An ultrasonic sensor tells a wall printer how far its nozzles are from the wall. It needs a mount behind the plate that carries the print head. Datum: the sensor's axis and the plate's rear face.

- Sensor: M12 x 1 thread, 48 mm long, 25 g, with a lock nut. It reads from 15 mm.
- The nozzles stand 18 mm in front of the datum face. The sensor must still read when the wall is at the nozzles, with some margin.
- The plate is 6 mm thick and has a 16 mm window on the axis. Countersunk M3 x 12 screws come through it, 14 mm left and right.
- Neighbours: the print head's flange 17 mm below, the slide 26 mm to the left, a sheet hood 15 mm above and 27 mm to the right.
- 200 a year.

With its face at the plate's rear, the sensor would have 18 mm to a wall at the nozzles, only 3 more than its limit. Setting it 4 mm farther back gives 22 mm. The holder must therefore still grip the thread behind that point. At 10 mm thick it leaves 6 mm, or six turns; a 6 mm holder would leave two.

So it is a small block cut by laser from 10 mm 6061-T6, with an M12 x 1 thread through the middle. The thread lets the depth be set, and the lock nut then fixes it.

Two M3 threads take the plate's screws, which reach 6 mm into them. The block is 38 x 20 mm. That leaves 5 mm of edge beyond those screws, 7 mm to the print head below and 5 mm to the hood above. It is tumbled and anodised.

CAD program (FreeCAD, mm):

```python
"""Sonar holder. Its origin is on the sensor's axis, on the face for the lock nut; the plate's rear face is at z = 10, and y points up."""

import FreeCAD as App
import Part
from FreeCAD import Vector


def grid(xs, ys):
    return [(x, y) for x in xs for y in ys]


def pair(half, middle=0):
    return (middle - half, middle + half)


PLATE_T = 10
CORNER_R = 3
SONAR_D = 12  # M12 is the fine thread
SONAR_HOLDER_W, SONAR_HOLDER_H, SONAR_SCREWS = 38, 20, grid(pair(14), (0,))


def tapped(m, places, depth):
    return [Part.makeCylinder(m / 2, depth, Vector(x, y, PLATE_T - depth)) for x, y in places]


holder = Part.makeBox(
    SONAR_HOLDER_W, SONAR_HOLDER_H, PLATE_T,
    Vector(-SONAR_HOLDER_W / 2, -SONAR_HOLDER_H / 2, 0),
)
corners = [e for e in holder.Edges if e.BoundBox.ZLength > PLATE_T / 2]
holder = holder.makeFillet(CORNER_R, corners)
holder = holder.cut(tapped(SONAR_D, [(0, 0)], PLATE_T) + tapped(3, SONAR_SCREWS, PLATE_T))

result = holder
Part.show(result)
```
